In a small servo's gear train this part turns freely on the output's own 1.2 mm steel shaft, which moves far more slowly. Heights are in mm from the shaft's supporting collar.

- Input: ten-tooth pinion, module 0.227, 25° pressure angle, 2.85 over tips, 5.7 away, height −0.15 to 1.2. Ratio 4:1.
- Output: 34-tooth wheel, module 0.258, 27°, 9.20 over tips, on that same axis 5.7 away, height 1.25 to 3.25. Ratio 3.4:1.
- Overhead: the output gear's hub at 3.45. A lug on it sweeps radius 1.9 to 3.7 down to 2.55.
- Housing wall: 4.88 from the axis at its nearest.
- Load: about 13 N at the 34-tooth wheel; 900 rpm, both directions, greased.
- Make 1,000,000 a year for assembly from above.

The two ratios call for a 40-tooth wheel and a ten-tooth pinion. I mould them together in PA6, so the torque passes through solid plastic with no joint.

The wheel is 9.43 mm over tips, which clears the nearest wall by about 0.17 mm. It is 1.0 mm thick and stays well below the sweeping lug.

The pinion carries more force, so it gets a coarser module of 0.258 mm and a length of 2.35 mm, longer than the 2 mm wheel it drives. At 3.21 mm over tips it turns inside the lug's 1.9 mm inner radius. Rounded roots and an outward profile shift leave 0.42 mm of rim, backed closely by the steel shaft.

The bore is 1.24 mm. Total height is 3.35 mm, with 0.05 mm of clearance above and below. A chamfer on the upper tooth ends guides the next wheel down into mesh.

The model, in build123d:

```python
"""Second gear. Origin: on its axis, at the wheel's underside, 0.05 above the shaft's collar.

WHEEL_Z and GEAR_TOP count from the servo's base, where the collar stands at 17.05.
"""

from math import acos, cos, pi, radians, sin, tan
from build123d import *

STACK_PLAY = 0.05
RUN_PLAY = 0.04
LEAD_IN, SMALL_LEAD_IN, EDGE_BREAK = 0.3, 0.2, 0.1  # the small ones are for thin walls, teeth and the ends of thin shafts
TEETH = [(9, 50), (10, 40), (10, 34), (8, 25)]  # pinion and wheel of each stage
OUTPUT_X, PIN_X = 5.3, -0.4
MOTOR_X, CENTRE_PLAY = -5.6, 0.02
CENTRES = [PIN_X - MOTOR_X] + 3 * [OUTPUT_X - PIN_X]
MODULES = [2 * (centres - CENTRE_PLAY) / sum(pair) for centres, pair in zip(CENTRES, TEETH)]  # 0.176, 0.23, 0.26, 0.34
PRESSURE_ANGLE, SHIFT = [25, 25, 27, 27], [0.45, 0.36, 0.3, 0.33]
PINION_ADDENDUM, WHEEL_ADDENDUM = [0.87, 0.92, 0.92, 0.87], [1.24, 1.11, 1.12, 1.14]
BACKLASH, TIP_ROOM, ROOT_ROUND = 0.1, 0.15, 0.35
WHEEL_Z = [16.2, 17.1, 18.3, 20.5]  # undersides of the four wheels
WHEEL_T = [0.7, 1, 2, 4.4]  # their face widths
OUTPUT_TOP = WHEEL_Z[3] + WHEEL_T[3]
GEAR_TOP = [z + STACK_PLAY * way for z, way in ((WHEEL_Z[2], -1), (WHEEL_Z[3], -1), (OUTPUT_TOP, 1))]  # upper ends of the three compound gears
POT_SHAFT_D = 1.2
UP = (Align.CENTER, Align.CENTER, Align.MIN)


def level(z, x=0):
    """A horizontal plane at height z, with its origin on the axis at x."""
    return Plane.XY.offset(z).shift_origin((x, 0, z))


def polar(radius, angle):
    return radius * cos(angle), radius * sin(angle)


def lead_in(diameter, size, facing):
    """The cone that chamfers the mouth of a hole at z = 0; facing is 1 if the mouth looks up, -1 if down."""
    with BuildPart() as cone:
        with BuildSketch(Plane.XZ):
            Polygon((0, 0), (diameter / 2 + size, 0), (diameter / 2 - size, -2 * facing * size), (0, -2 * facing * size), align=None)
        revolve(axis=Axis.Z)
    return cone.part


def tooth_lead_in(tip_radius):
    """The ring that chamfers the upper ends of a pinion's teeth at z = 0, so that its wheel slides into mesh."""
    with BuildPart() as ring:
        with BuildSketch(Plane.XZ):
            Polygon((tip_radius - SMALL_LEAD_IN, 0), (tip_radius + EDGE_BREAK, -SMALL_LEAD_IN - EDGE_BREAK), (tip_radius + EDGE_BREAK, 0), align=None)
        revolve(axis=Axis.Z)
    return ring.part


def tip_radius(stage, member):
    """Of that stage's pinion (member 0) or wheel (member 1)."""
    return MODULES[stage] * (TEETH[stage][member] / 2 + (PINION_ADDENDUM[stage] + SHIFT[stage], WHEEL_ADDENDUM[stage] - SHIFT[stage])[member])


def teeth(stage, member, first):
    """The outline of that stage's pinion or wheel, with involute flanks and round roots; the first tooth stands at that angle."""
    module, count, shift, alpha = MODULES[stage], TEETH[stage][member], (SHIFT[stage], -SHIFT[stage])[member], radians(PRESSURE_ANGLE[stage])
    base_r, tip_r = module * count / 2 * cos(alpha), tip_radius(stage, member)
    root_r = CENTRES[stage] - CENTRE_PLAY - tip_radius(stage, 1 - member) - module * TIP_ROOM
    foot_r = root_r + module * ROOT_ROUND
    start_r = max(base_r, foot_r)
    if start_r - foot_r < module / 10:
        foot_r = start_r

    def half_tooth(radius):
        angle = acos(min(base_r / radius, 1))
        return (pi / 2 + 2 * shift * tan(alpha) - BACKLASH / 2) / count + (tan(alpha) - alpha) - (tan(angle) - angle)

    flank = [start_r + (tip_r - start_r) * (k / 4) ** 1.5 for k in range(5)]
    step = 2 * pi / count
    with BuildSketch() as sketch:
        with BuildLine():
            for middle in (radians(first) + k * step for k in range(count)):
                rising, falling = ([polar(r, middle + side * half_tooth(r)) for r in flank] for side in (-1, 1))
                feet = [polar(foot_r, middle + turn) for turn in (-half_tooth(foot_r), half_tooth(foot_r), step - half_tooth(foot_r))]
                Spline(*rising)
                ThreePointArc(rising[-1], polar(tip_r, middle), falling[-1])
                Spline(*falling[::-1])
                if foot_r < start_r:
                    Line(feet[0], rising[0])
                    Line(falling[0], feet[1])
                ThreePointArc(feet[1], polar(root_r, middle + step / 2), feet[2])
        make_face()
    return sketch.sketch


def pinion(stage, facing):
    """That stage's pinion, with a tooth toward its wheel."""
    return teeth(stage, 0, facing)


def wheel(stage, facing):
    """That stage's wheel, with a gap toward its pinion."""
    return teeth(stage, 1, facing + 180 / TEETH[stage][1])


stage = 1
shaft = POT_SHAFT_D
facing = (180, 180)

height = GEAR_TOP[stage] - WHEEL_Z[stage]
with BuildPart() as gear:
    extrude(wheel(stage, facing[0]), amount=WHEEL_T[stage])
    extrude(level(WHEEL_T[stage]) * pinion(stage + 1, facing[1]), amount=height - WHEEL_T[stage])
    Cylinder((shaft + RUN_PLAY) / 2, height, align=UP, mode=Mode.SUBTRACT)
    add(lead_in(shaft + RUN_PLAY, LEAD_IN, -1), mode=Mode.SUBTRACT)
    with Locations((0, 0, height)):
        add(tooth_lead_in(tip_radius(stage + 1, 0)), mode=Mode.SUBTRACT)

result = gear.part
```
